A removable tank of disinfectant has a valve in its floor. This piece closes the valve's body from below, and its upper end is the seat. Heights are from the body's lower face.

1. Body: M14 × 2 thread, 16 mm deep. Liquid enters by 5 mm cross holes centred at 13 mm.
2. A flat seal, 14 × 22 × 1.5 mm, is to be squeezed to 1.2 mm under the body.
3. Seat at 11.8 mm. A flat rubber washer, 10 mm across, comes down on it.
4. The washer's 3 mm stem passes down through this piece and is pushed up from below to open.
5. The closing spring gives only 0.4 N. The liquid stands up to 230 mm deep.
6. Flow: 3 L/h by gravity.
7. The piece unscrews for cleaning. Mild chlorine liquids.

We need 300 a year.

With 0.4 N of spring, a broad seat would leak. The tip therefore ends in a lip only 0.5 mm wide round a 7 mm bore. Its area is about 12 mm², so the washer presses with 0.034 MPa, some 15 times the liquid's 0.0023 MPa. The lip is 8 mm across, which leaves the 10 mm washer 1 mm of overlap all round.

Below the lip the tip widens at 45° to the thread. This keeps a way open from the cross holes to the seat. The bore leaves 31 mm² round the 3 mm stem, and 3 L/h passes it at under 30 mm/s.

The piece is turned from PVC bar, which stands the liquid and takes a clean lip in the same setting as its thread. From the head to the tip it is 13 mm; less the 1.2 mm seal, that puts the seat at 11.8 mm. A 3 mm relief beside the head lets the thread run home, and the 22 mm head covers the seal.

The piece has to unscrew for cleaning, and a smooth disc only 3 mm thick would give no hold for fingers or a spanner. The head is therefore a hexagon 22 mm across flats, milled after the turning. That still covers the seal and, at 25.4 mm over its corners, stays within the body's 26 mm flange.

The part in OpenSCAD (millimetres):

```openscad
// Valve gland. z = 0 is the upper face of its head, 1.2 mm below the body's lower face.

$fn = 96;
eps = 0.01;

// its tip is the valve's seat; its head is a hexagon: across flats, height
gland_thread = 14;
gland_l = 13;
gland_head = [22, 3];
gland_bore = 7;
gland_lip = 0.5;

gland_root = 11.2;
gland_relief = 3;  // a pitch and a half
gland_cone = (gland_thread - gland_bore) / 2 - gland_lip;

head = gland_head[0];
head_t = gland_head[1];

// A body of revolution about z, from [diameter, z] corners.
module turned(outline) {
    rotate_extrude()
        polygon([for (p = outline) [p[0] / 2, p[1]]]);
}

module gland() {
    difference() {
        union() {
            turned([
                [0, gland_l],
                [gland_bore + 2 * gland_lip, gland_l],
                [gland_thread, gland_l - gland_cone],
                [gland_thread, gland_relief],
                [gland_root, gland_relief],
                [gland_root, -eps],
                [0, -eps]
            ]);
            translate([0, 0, -head_t])
                cylinder(h = head_t, r = head / 2 / cos(30), $fn = 6);  // for a spanner
        }
        translate([0, 0, -head_t - eps])
            cylinder(h = head_t + gland_l + 2 * eps, d = gland_bore);
    }
}

gland();
```
